- 8,000 a year, for a servo motor. This part bolts the motor to the machine and holds the front bearing.
- Datum: the mounting face, positive towards the motor.
- Machine side: pilot 60 j6, 2.1 mm high; four M5 screws on a 75 mm circle, at the corners. The machine's plate lies flat on the face.
- Bearing 12 x 28 x 8 mm, from 7 to 15 mm, put in from the front and held both ways. In front of it, room for a 28 x 7 mm shaft seal.
- Housing: end face at 8.5 mm, bore 58.5 mm, to be sealed by an O-ring of 1.5 mm cord. M3 threads on a 71 mm circle at 60, 150, 210 and 300°.
- The potted winding starts at 18.5 mm.
- Loads: 294 N radial and 40 N forward at the bearing; 7.02 N m through the flange.

A die casting in A380 gives flange, pilot, bearing boss and ribs in one shot. The fits and their faces are then turned from 0.5 mm of stock, and the screw holes drilled.

One 28 mm bore runs in from the front for seal and bearing alike. The bearing stops against a 2.5 mm wall with a 24 mm hole, and a circlip in a 29.4 mm groove takes the forward load. In front of the groove 7.8 mm of bore remain for the seal. The boss ends at 17.5 mm, 1 mm short of the winding.

Eight pockets between 2.2 mm ribs lighten the back and keep the walls even. Their floors leave 4.1 mm under the pilot.

The spigot is 58.46 mm, with a gland 1.2 mm deep that squeezes the 1.5 mm cord by a fifth. The M3 heads sit in counterbores 4.2 mm deep, so they stay 1.2 mm below the mounting face.

The part in FreeCAD (millimetres):

```python
"""Front shield."""

import math
import FreeCAD as App
import Part
from FreeCAD import Vector

FRAME = 70
BOLT_CIRCLE = 75
BOLT_HOLE = 5.8
PILOT_D = 60
PILOT_H = 2.1
FLANGE_W = 69.5
FLANGE_T = 8.5
FLANGE_R = 5
TIE_CIRCLE = 71
TIE_ANGLES = (60, 150, 210, 300)
FRONT_SINK_D, FRONT_SINK = 6, 4.2
M3_CLEAR = 3.4
STOCK = 0.5  # on machined faces
DRAFT_OUT = 1.5
DRAFT_IN = 3
CAST_R = 1
ROOT_R = 0.8
POCKET_R = 1.6
RIB_T = 2.2
BOSS_D = 35
FRONT_REGISTER = 58.5
REGISTER_PLAY = 0.04  # H7/f7
SPIGOT_L = 5.5
SPIGOT_WALL = 2.8
GLAND_DEPTH, GLAND_W, GLAND_AT = 1.2, 2, 1.8
LEAD_IN = 0.5
BEARING_D, BEARING_W = 28, 8
FRONT_BEARING_AT = 7
ABUTMENT_D, ABUTMENT_T = 24, 2.5
MOUTH_CHAMFER = 1
CLIP_GROOVE = 29.4
CLIP_SLOT = 1.3
FRONT_FLOOR = 2
FRONT_RIBS = 8
BOLT_AT = BOLT_CIRCLE / 2 / math.sqrt(2)
FRONT_BOSS_END = FRONT_BEARING_AT + BEARING_W + ABUTMENT_T
UP = Vector(0, 0, 1)


def tan(degrees):
    return math.tan(math.radians(degrees))


def at_angle(radius, degrees, z=0):
    return Vector(radius * math.cos(math.radians(degrees)), radius * math.sin(math.radians(degrees)), z)


def circle_of(diameter, angles, z=0):
    return [at_angle(diameter / 2, a, z) for a in angles]


def line(a, b):
    return Part.LineSegment(a, b).toShape()


def arc(a, b, c):
    return Part.Arc(a, b, c).toShape()


def flange_outline(parting, z):
    """The flange's rounded square at height z, drafted from the die's parting."""
    inset = (parting - z) * tan(DRAFT_OUT)
    half, r = FLANGE_W / 2 - inset, FLANGE_R - inset
    c = half - r
    edges = []
    for k in range(4):
        turn = App.Rotation(UP, 90 * k)
        a, b = Vector(half, -c, z), Vector(half, c, z)
        mid, end = Vector(c, c, z) + at_angle(r, 45), Vector(c, half, z)
        a, b, mid, end = [turn.multVec(p) for p in (a, b, mid, end)]
        edges += [line(a, b), arc(b, mid, end)]
    return Part.Wire(edges)


def spigot_profile(register, root, way):
    """A spigot's outside (radius, z) from its root to its tip: land, O-ring gland, land, lead-in."""
    r = (register - REGISTER_PLAY) / 2
    steps = [(r, 0), (r, GLAND_AT), (register / 2 - GLAND_DEPTH, GLAND_AT), (register / 2 - GLAND_DEPTH, GLAND_AT + GLAND_W), (r, GLAND_AT + GLAND_W), (r, SPIGOT_L - LEAD_IN), (r - LEAD_IN, SPIGOT_L)]
    return [(radius, root + way * z) for radius, z in steps]


def pocket_outline(register, top, z):
    """The rounded outline at height z of the pocket between the first two ribs."""
    inset = (top - z) * tan(DRAFT_IN)
    pitch = 360 / FRONT_RIBS
    inner, outer = BOSS_D / 2 + CAST_R + inset, register / 2 - SPIGOT_WALL - inset
    side, r = RIB_T / 2 + inset, POCKET_R - inset
    near = math.degrees(math.asin((side + r) / (inner + r)))
    far = math.degrees(math.asin((side + r) / (outer - r)))
    near_centre, far_centre = at_angle(inner + r, near, z), at_angle(outer - r, far, z)
    a = [at_angle(inner, near, z), near_centre + at_angle(r, 225 + near / 2), Vector(near_centre.x, side, z)]
    b = [Vector(far_centre.x, side, z), far_centre + at_angle(r, 315 + far / 2), at_angle(outer, far, z)]

    # the same corners at the other rib
    c, s = math.cos(math.radians(pitch)), math.sin(math.radians(pitch))
    a2 = [Vector(p.x * c + p.y * s, p.x * s - p.y * c, z) for p in a]
    b2 = [Vector(p.x * c + p.y * s, p.x * s - p.y * c, z) for p in b]
    return Part.Wire([
        arc(*a),
        line(a[2], b[0]),
        arc(*b),
        arc(b[2], at_angle(outer, pitch / 2, z), b2[2]),
        arc(b2[2], b2[1], b2[0]),
        line(b2[0], a2[2]),
        arc(a2[2], a2[1], a2[0]),
        arc(a2[0], at_angle(inner, pitch / 2, z), a[0]),
    ])


def pockets(register, top, floor):
    """The drafted, rounded pockets between a shield's bearing boss, its spigot and its ribs."""
    room = Part.makeLoft([pocket_outline(register, top, top), pocket_outline(register, top, floor)], True, True)
    room = room.makeFillet(CAST_R, [e for e in room.Edges if abs(e.CenterOfMass.z - floor) < 0.01])
    return [room.rotated(Vector(0, 0, 0), UP, 360 / FRONT_RIBS * k) for k in range(FRONT_RIBS)]


def front_face_profile():
    return [(FRAME, 0), (PILOT_D / 2, 0), (PILOT_D / 2, LEAD_IN - PILOT_H), (PILOT_D / 2 - LEAD_IN, -PILOT_H)]


def front_bore_profile():
    r, clip, wall = BEARING_D / 2, FRONT_BEARING_AT - CLIP_SLOT, FRONT_BEARING_AT + BEARING_W
    return [(r + MOUTH_CHAMFER, -PILOT_H), (r, MOUTH_CHAMFER * 0.6 - PILOT_H), (r, clip), (CLIP_GROOVE / 2, clip), (CLIP_GROOVE / 2, FRONT_BEARING_AT), (r, FRONT_BEARING_AT), (r, wall), (ABUTMENT_D / 2, wall), (ABUTMENT_D / 2, FRONT_BOSS_END)]


def cast_profile(back):
    """The faces left as cast, from the boss's end to the spigot's tip."""
    inner, tip = FRONT_REGISTER / 2 - SPIGOT_WALL, FLANGE_T + SPIGOT_L
    return [(BOSS_D / 2 - (FRONT_BOSS_END - back) * tan(DRAFT_IN), FRONT_BOSS_END), (BOSS_D / 2, back), (inner, back), (inner + (tip - back) * tan(DRAFT_IN), tip)]


back = FLANGE_T + STOCK
spigot = spigot_profile(FRONT_REGISTER, FLANGE_T, 1)

# mounting face, pilot, bearing seat, boss, spigot
turned = [*front_face_profile(), *front_bore_profile(), *cast_profile(back), *spigot[::-1], (FRAME, FLANGE_T)]
points = [Vector(r, 0, z) for r, z in turned]
shield = Part.Face(Part.makePolygon(points + points[:1])).revolve(Vector(0, 0, 0), UP, 360)
boss_root = [e for e in shield.Edges if isinstance(e.Curve, Part.Circle) and abs(e.Curve.Radius - BOSS_D / 2) < 1e-4 and abs(e.CenterOfMass.z - back) < 1e-4]
shield = shield.makeFillet(ROOT_R, boss_root)

# drafted flange
flange = Part.makeLoft([flange_outline(back, -PILOT_H - STOCK), flange_outline(back, FRONT_BOSS_END + STOCK)], True, True)
shield = shield.common(flange)
shield = shield.cut(pockets(FRONT_REGISTER, back, FRONT_FLOOR))

holes = [Part.makeCylinder(BOLT_HOLE / 2, FLANGE_T, Vector(x, y, 0)) for x in (-BOLT_AT, BOLT_AT) for y in (-BOLT_AT, BOLT_AT)]
for p in circle_of(TIE_CIRCLE, TIE_ANGLES):
    through = Part.makeCylinder(M3_CLEAR / 2, FLANGE_T, p)
    sink = Part.makeCylinder(FRONT_SINK_D / 2, FRONT_SINK, p)
    holes.append(through.fuse(sink))
shield = shield.cut(holes)

result = shield.removeSplitter()
Part.show(result)
```
